Each pole of a 240 V, 30 A switch breaks its arc between steel splitter plates. This insulating side holds the plates in place; there are two to a pole and three poles, so 18,000 a year.

Heights are from the switch base's front face; lengths are from the middle of the chute.

- The base has a slot for it, 1.8 × 26.3 mm and 4 mm deep.
- Three splitter plates, 1.5 mm thick, have their lower faces at heights 27, 34 and 41. Each has a tab 8 mm wide at length 0.
- The copper line link is 2 mm thick, at height 0 to 2. Its tab is 5 mm wide at length 7.5.
- The tabs pass through and are spread on the far side, which must lock the stack together.
- The pole's barrier leaves 4.7 mm beyond this side's outer face.
- The inner face sees the arc each time the switch opens under load.

An arc leaves a conducting track on a poor surface, and cut edges with bare fibres are where it starts. The side is therefore compression moulded from BMC, with its slots moulded in, so that every edge has a closed skin.

It is a flat plate, 1.5 mm thick, 26 mm long and 51 mm high. The lowest 4 mm stands in the base's slot, with 0.3 mm of play each way. The top rises 6 mm above the lower face of the last splitter plate, so that its slot is closed all round.

The slots are 0.1 mm larger than the tabs in each direction. This leaves room to assemble, and the spread tabs then hold both sides against the plates without screws. The link's slot is off centre by 7.5 mm to meet its tab.

One shape serves both sides of every pole. The flat form leaves the mould easily with 1° of draft.

The part in FreeCAD (millimetres):

```python
"""Cheek, drawn lying flat: x is the length from the middle of the chute,
y the height from the base's front face, and z runs through the thickness."""

import math

import FreeCAD as App
import Part
from FreeCAD import Vector

SHEET = 1.5
PLATE = 2
FLOOR = 4
DRAFT = 1
CHUTE_L = 26
TAB_W = 8
ARC_PLATES = (27, 34, 41)
LINK_TAB_W, LINK_TAB_Z = 5, 7.5


def rectangle(x, y, length, width, z):
    """Rectangular wire centred on x, y in the plane at z."""
    x0, x1 = x - length / 2, x + length / 2
    y0, y1 = y - width / 2, y + width / 2
    return Part.makePolygon([
        Vector(x0, y0, z), Vector(x1, y0, z),
        Vector(x1, y1, z), Vector(x0, y1, z), Vector(x0, y0, z),
    ])


def rounded_rectangle(x, y, length, width, radius, z):
    """Rectangular wire with rounded corners, centred on x, y in the plane at z."""
    x0, x1 = x - length / 2, x + length / 2
    y0, y1 = y - width / 2, y + width / 2
    r = radius
    up = Vector(0, 0, 1)
    return Part.Wire([
        Part.makeLine(Vector(x0 + r, y0, z), Vector(x1 - r, y0, z)),
        Part.makeCircle(r, Vector(x1 - r, y0 + r, z), up, 270, 360),
        Part.makeLine(Vector(x1, y0 + r, z), Vector(x1, y1 - r, z)),
        Part.makeCircle(r, Vector(x1 - r, y1 - r, z), up, 0, 90),
        Part.makeLine(Vector(x1 - r, y1, z), Vector(x0 + r, y1, z)),
        Part.makeCircle(r, Vector(x0 + r, y1 - r, z), up, 90, 180),
        Part.makeLine(Vector(x0, y1 - r, z), Vector(x0, y0 + r, z)),
        Part.makeCircle(r, Vector(x0 + r, y0 + r, z), up, 180, 270),
    ])


top = ARC_PLATES[-1] + 6
inset = SHEET * math.tan(math.radians(DRAFT))

# Draft: the outline narrows through the thickness, towards z = SHEET
mid = (top - FLOOR) / 2
cheek = Part.makeLoft([
    rounded_rectangle(0, mid, CHUTE_L, top + FLOOR, 1, 0),
    rounded_rectangle(0, mid, CHUTE_L - 2 * inset, top + FLOOR - 2 * inset, 1 - inset, SHEET),
], True, True)

# Draft: the slots widen towards z = SHEET
slots = [(LINK_TAB_Z, PLATE / 2, LINK_TAB_W + 0.1, PLATE + 0.1)]
slots += [(0, y + SHEET / 2, TAB_W + 0.1, SHEET + 0.1) for y in ARC_PLATES]
for x, y, length, width in slots:
    slot = Part.makeLoft([
        rectangle(x, y, length, width, 0),
        rectangle(x, y, length + 2 * inset, width + 2 * inset, SHEET),
    ], True, True)
    cheek = cheek.cut(slot)

result = cheek
Part.show(result)
```
